- A horizontal peg on which a printer's filament spool hangs and turns as filament is drawn off.
- Spools: up to 75 wide, hole 50 or larger, 13 N full. They are changed by hand from the free end and must not walk off it.
- The peg stands square on a steel arm 2.28 thick, through a round hole of 30.3. A plastic nut, M30 × 1.5 and 7 high, holds it from behind. Along one edge of the arm a rib stands 8.7 out from its face, on the spool's side: 20.4 from the peg's axis, with its bend beginning at 18.1.
- Turning is slow and intermittent; a little drag is welcome, so that the spool doesn't run on.
- Indoors, visible and handled often.
- 1,500 a year for a middle-priced machine.

With 13 N and slow turning, plain plastic will do as a bearing, and its friction supplies the drag. At 1,500 a year an ABS moulding pays for its tool.

The tube is 31.5 across and 92 long. Hexagonal collars, 33 across flats and 4 thick, end it on both sides and stand 84 mm apart. Their corners stand 3.3 above the tube: enough to stop a spool walking off, yet a 50 mm hole lifts over them easily. The arm's rib keeps the spool 8.7 off the arm, so 79 mm are left for it, 4 more than the widest needs. The peg is tightened with a flat of its collar toward the rib: a corner, 19.1 from the axis, could ride up the bend.

The mould's halves part along the axis. A core with 0.5° of draft leaves from the free end, so the bore narrows from 26.6 to about 25 at the arm. The 9 mm spigot is threaded afterwards on the lathe, which keeps a parting line out of the thread.

A relief of 28 diameter spans the arm's thickness. It is the weakest section: even a narrow spool at the free end gives only 13 × 89 = 1,157 N mm on 785 mm³, or 1.5 MPa.

The model, in CadQuery:

```python
"""Spool tube."""

import math
import cadquery as cq

SPOOL_D = 31.5
SPOOL_BORE = 26.6
SPOOL_L = 92
SPOOL_HEX = 33
SPOOL_FLANGE = 4
SPOOL_THREAD = 30
SPOOL_SPIGOT = 9


def tan(degrees):
    return math.tan(math.radians(degrees))


def turned(points):
    """Revolves a half section of (radius, z)."""
    return cq.Workplane("XZ").polyline(points).close().revolve(360, (0, 0), (0, 1))


def hexagon(flats, zs):
    return cq.Workplane("XY", origin=(0, 0, zs[0])).polygon(6, 2 * flats / math.sqrt(3)).extrude(zs[1] - zs[0])


def spool_core():
    """The tube's bore, with its draft, as (radius, z)."""
    return [(SPOOL_BORE / 2 - (SPOOL_L + SPOOL_SPIGOT) * tan(0.5), -SPOOL_SPIGOT), (SPOOL_BORE / 2, SPOOL_L)]


SPOOL_RELIEF_D, SPOOL_RELIEF = SPOOL_THREAD - 2, 2.5
SPOOL_END = [(SPOOL_THREAD / 2 - 1, -SPOOL_SPIGOT), (SPOOL_THREAD / 2, 1 - SPOOL_SPIGOT), (SPOOL_THREAD / 2, -SPOOL_RELIEF)]
spigot = [*SPOOL_END, (SPOOL_RELIEF_D / 2, -SPOOL_RELIEF), (SPOOL_RELIEF_D / 2, 0)]

r, corner = SPOOL_D / 2, SPOOL_HEX * 0.6
lean = (corner - r) * tan(3)
tube = turned([
    spool_core()[0], *spigot, (corner, 0), (corner, SPOOL_FLANGE - lean), (r, SPOOL_FLANGE),
    (r, SPOOL_L - SPOOL_FLANGE), (corner, SPOOL_L - SPOOL_FLANGE + lean), (corner, SPOOL_L), spool_core()[1],
]).intersect(hexagon(SPOOL_HEX, (-SPOOL_SPIGOT, SPOOL_L)))

result = tube
```
